Please design the inner side plate of a motorcycle roller chain. Two of these plates and two bushings make one rigid link.

- The bushings are 6.40 mm in diameter, with their axes 12.70 mm apart. They must sit fast in the plate and never turn.
- Measured from the chain's middle plane, the plate's inside face is at 4.0 mm, where it guides the sprocket teeth. The next plate outwards begins at 6.15 mm and must not be rubbed hard.
- The inner plate of the next link lies in the same plane. Its nearest hole centre can come within 12.4 mm of ours, and the joints between them must bend freely.
- Each plate carries 1.8 kN, on and off for the life of the chain, and must not break below 10 kN.

It works in rain and grit, with some oil. Mass counts. We need 36.6 million a year.

The plate has to grip two bushings, survive a repeated 1.8 kN and stay light. At this volume it is stamped from C45 strip, hardened to about 45 HRC and shot peened against fatigue.

- **Holes:** 6.35 mm, 0.05 mm tight on the bushings. Both are shaved in one stroke to hold the 12.70 mm spacing, then sized with a ball after hardening.
- **Thickness:** 2.0 mm, which leaves 0.15 mm to the next plate outwards.
- **Eyes:** 11.5 mm high. The section beside a hole is (11.5 - 6.35) × 2.0, less the edge chamfers, or 10.2 mm². That gives 1,800 / 10.2 = 176 MPa in work, and about 14.8 kN at 1,450 MPa. At least 0.9 mm stays free to the next plate's eye.
- **Waist:** 8.2 mm. It still has more section than the eyes, so the metal taken out there costs no strength. Tangent arcs join waist and eyes without a notch.
- **Outer edges:** 0.2 mm chamfers.

The part in CadQuery (millimetres):

```python
"""Inner plate. Its inside face is at z = 0, which lies 4.0 mm from the chain's middle plane."""

import cadquery as cq

PITCH = 12.7
PLATE_T = 2.0
PLATE_EDGE = 0.2
INNER_HEIGHT, INNER_WAIST = 11.5, 8.2
BUSHING_HOLE = 6.35  # press fit


def waist_arc(pitch, height, waist):
    """Radius of a plate's waist, and the point where it runs into the eye."""
    eye = height / 2
    radius = ((pitch / 2) ** 2 + (waist / 2) ** 2 - eye**2) / (height - waist)
    return radius, pitch / 2 * radius / (radius + eye), (radius + waist / 2) * eye / (radius + eye)


pitch = PITCH
height = INNER_HEIGHT
waist = INNER_WAIST
hole = BUSHING_HOLE

_, x, y = waist_arc(pitch, height, waist)
plate = (
    cq.Workplane("XY")
    .moveTo(-x, y)
    .threePointArc((0, waist / 2), (x, y))
    .threePointArc(((pitch + height) / 2, 0), (x, -y))
    .threePointArc((0, -waist / 2), (-x, -y))
    .threePointArc((-(pitch + height) / 2, 0), (-x, y))
    .close()
    .extrude(PLATE_T)
    .faces("|Z")
    .edges()
    .chamfer(PLATE_EDGE)
    .faces(">Z")
    .workplane(origin=(0, 0, 0))
    .rarray(pitch, 1, 2, 1)
    .hole(hole)
)

result = plate
```
